Between a robot's wrist and its paint atomizer sits this adapter. The tool's whole mass counts against a 25 kg payload. Datum: the wrist's outer face.

- Wrist flange: Ø116, bore 54, recess Ø80 × 2 deep. It has six M5 threads, 7 mm deep, on Ø98, and a 4 mm dowel on the same circle, midway between two of them and 5 mm proud.
- In the recess lies a hose collar, Ø60 × 2, which must be held down.
- Atomizer: Ø120, with a Ø53.9 spigot 6 mm long, and three M6 screws on Ø80 that reach 10 mm past its rear face.
- Hoses run through the middle and need the full 54 mm.
- Torque about the axis: 240 N·m peak.
- Solvent and paint mist.
- 300 a year.

Mass decides the material. As a ring of 120 × 54 × 52 mm it weighs 1.3 kg in aluminium and would weigh 3.7 in steel, so it is turned from 6061-T6, which stands the solvent without a coating.

At the rear a low rim, 79.96 mm across and 1.5 high, centres it in the flange's recess. Inside that rim the face keeps the hose collar down: at 2 mm thick in a 2 mm recess it can't lift out, though nothing squeezes it. At the front the 54 mm bore takes the atomizer's spigot, and three blind M6 threads take its screws.

The six M5 screws go in from the front, through deep counterbores, and clamp only 14 mm. M5 × 20 then leaves 6 mm in the flange's thread. At 7 kN each, friction carries 6 × 7 × 0.15 × 49 = 309 N·m, more than the 240 peak, and doesn't crush the aluminium under the heads. A reamed hole fits the dowel, so the tool always returns to the same angle.

Twelve flats are milled round the rear 30 mm.

The model, in build123d:

```python
"""Tool adapter."""

from collections import namedtuple
from math import atan2, cos, degrees, radians, sin
from build123d import *

Metric = namedtuple("Metric", "pitch core clear sink head key")
METRIC = {3: Metric(0.5, 2.5, 3.4, 6.2, 5.5, 2.5), 4: Metric(0.7, 3.3, 4.5, 7.6, 7, 3), 5: Metric(0.8, 4.2, 5.5, 9.5, 8.5, 4),
          6: Metric(1, 5, 6.6, 11, 10, 5), 8: Metric(1.25, 6.8, 9, 15, 13, 6), 10: Metric(1.5, 8.5, 11, 18, 16, 8),
          12: Metric(1.75, 10.2, 13.5, 20, 18, 10), 16: Metric(2, 14, 17.5, 26, 24, 14), 20: Metric(2.5, 17.5, 22, 33, 30, 17)}
Dowel = namedtuple("Dowel", "piece d length tight free")  # ISO 2338 and its reamed holes
DOWEL = Dowel("Dowel", 8, 20, 7.98, 8.03)
SMALL_DOWEL = Dowel("Small dowel", 4, 10, 3.98, 4.02)
Screws = namedtuple("Screws", "d length seats kind", defaults=["ISO4762"])
AXES = {"X": Vector(1, 0, 0), "Y": Vector(0, 1, 0), "Z": Vector(0, 0, 1)}
FLIP = Rot(180, 0, 0)


def across(axis, at):
    """The sketch plane across an axis: (y, z) for X, (x, z) for Y, (x, y) for Z."""
    return {"X": Plane.YZ.offset(at), "Y": Plane.XZ.offset(-at), "Z": Plane.XY.offset(at)}[axis]


def toward(side):
    return AXES[side[1]] * (1 if side[0] == "+" else -1)


def seats(side, at, points):
    """Places on a face that looks toward side."""
    return [Plane(across(side[1], at).from_local_coords(tuple(p)), z_dir=toward(side)).location for p in points]


def polar(radius, angle, centre=(0, 0)):
    return centre[0] + radius * cos(radians(angle)), centre[1] + radius * sin(radians(angle))


def bolt_circle(radius, count, first=0, centre=(0, 0)):
    return [polar(radius, first + 360 * k / count, centre) for k in range(count)]


def disc(d, centre=(0, 0)):
    return Face(Wire.make_circle(d / 2, Plane((*centre[:2], 0))))


def polygon(points):
    return Face(Wire.make_polygon([tuple(p) for p in points]))


def chamfered(profile):
    """The points of a turned section; a corner (radius, z, size) is chamfered."""
    points = []
    for before, here, after in zip(profile[-1:] + profile, profile, profile[1:] + profile[:1]):
        if len(here) == 2:
            points.append(here)
        else:
            points += [polar(here[2], degrees(atan2(p[1] - here[1], p[0] - here[0])), here) for p in (before, after)]
    return points


def section(profile):
    return Plane.XZ * polygon(chamfered(profile))


def ring(bore, outside, z0, z1, edge=0):
    return [(*p, edge) if edge and p[0] else p for p in ((bore / 2, z0), (outside / 2, z0), (outside / 2, z1), (bore / 2, z1))]


def block(sketch, axis, start, end, draft=0, edge=0):
    """A sketch extruded along an axis; it narrows toward its end by the draft, and edge rounds that end."""
    plane = across(axis, start)
    with BuildPart() as body:
        extrude(sketch, abs(end - start), dir=(0, 0, 1), taper=draft)
        if edge:
            fillet(body.edges().group_by(Axis.Z)[-1], edge)
    return plane.location * (body.part if plane.z_dir.dot(AXES[axis]) * (end - start) > 0 else body.part.mirror(Plane.XY))


def turned(profile):
    with BuildPart() as body:
        revolve(section(profile), Axis.Z)
    return body.part


def cut(*solids):
    add(list(solids), mode=Mode.SUBTRACT)


def pocket(*sizes, **form):
    cut(block(*sizes, **form))


def drill(places, d, depth, above=0, pointed=False):
    tool = turned([(0, -depth - 0.3 * d * pointed), *ring(0, d, -depth, above)[1:]])
    cut(*(place * tool for place in places))


def clear(screws, depth, sunk=0):
    """Clearance holes down from the screws' heads, and counterbores up from them."""
    size = METRIC[screws.d]
    head = [(size.sink / 2, 0), (size.sink / 2, sunk)] if sunk else []
    tool = turned([(0, -depth), (size.clear / 2, -depth), (size.clear / 2, 0), *head, (0, sunk)])
    cut(*(seat * tool for seat in screws.seats))


def tap(screws, grip, through=0):
    """Tapped holes that begin grip under the heads: blind, or through a wall of that thickness."""
    size, r = METRIC[screws.d], screws.d / 2
    end = screws.length + 1.5 * size.pitch
    floor = end + 2 * size.pitch
    blind = [(0, -floor - 0.3 * size.core), (size.core / 2, -floor), (size.core / 2, -end), (r, -end), (r, -grip), (0, -grip)]
    tool = turned(ring(0, screws.d, -grip - through, -grip) if through else blind)
    cut(*(seat * tool for seat in screws.seats))


def dowel_holes(places, dowel=DOWEL):
    """Reamed holes that slip over the dowels, in the piece above the joint."""
    drill([place * FLIP for place in places], dowel.free, dowel.length / 2 + 1)
    drill([place * FLIP for place in places], dowel.d - 0.2, dowel.length / 2 + 2.5)


HOSE_BORE = 54
TOOL_SCREWS = Screws(5, 20, seats("+Z", 14, bolt_circle(49, 6)))
TOOL_DOWELS = seats("+Z", 0, [(0, 49)])
TOOL_D = 120
ADAPTER_LENGTH = 52
ADAPTER = [(HOSE_BORE / 2, 0), (30.5, 0), (30.5, -1.5), (39.98, -1.5, 0.5), (39.98, 0), (TOOL_D / 2, 0, 1), (TOOL_D / 2, ADAPTER_LENGTH, 0.5), (HOSE_BORE / 2, ADAPTER_LENGTH, 1)]
ADAPTER_FLATS, FLATS_LENGTH = bolt_circle(TOOL_D / 2 - 0.3, 12, 15), 30
ATOMIZER_SCREWS = Screws(6, 60, seats("+Z", ADAPTER_LENGTH + 48, bolt_circle(40, 3, 30)))

with BuildPart() as adapter:
    revolve(section(ADAPTER), Axis.Z)
    clear(TOOL_SCREWS, 14, sunk=40)
    tap(ATOMIZER_SCREWS, 48)
    dowel_holes(TOOL_DOWELS, SMALL_DOWEL)
    pocket(disc(TOOL_D + 10).cut(polygon(ADAPTER_FLATS)).face(), "Z", 0, FLATS_LENGTH)

result = adapter.part
```
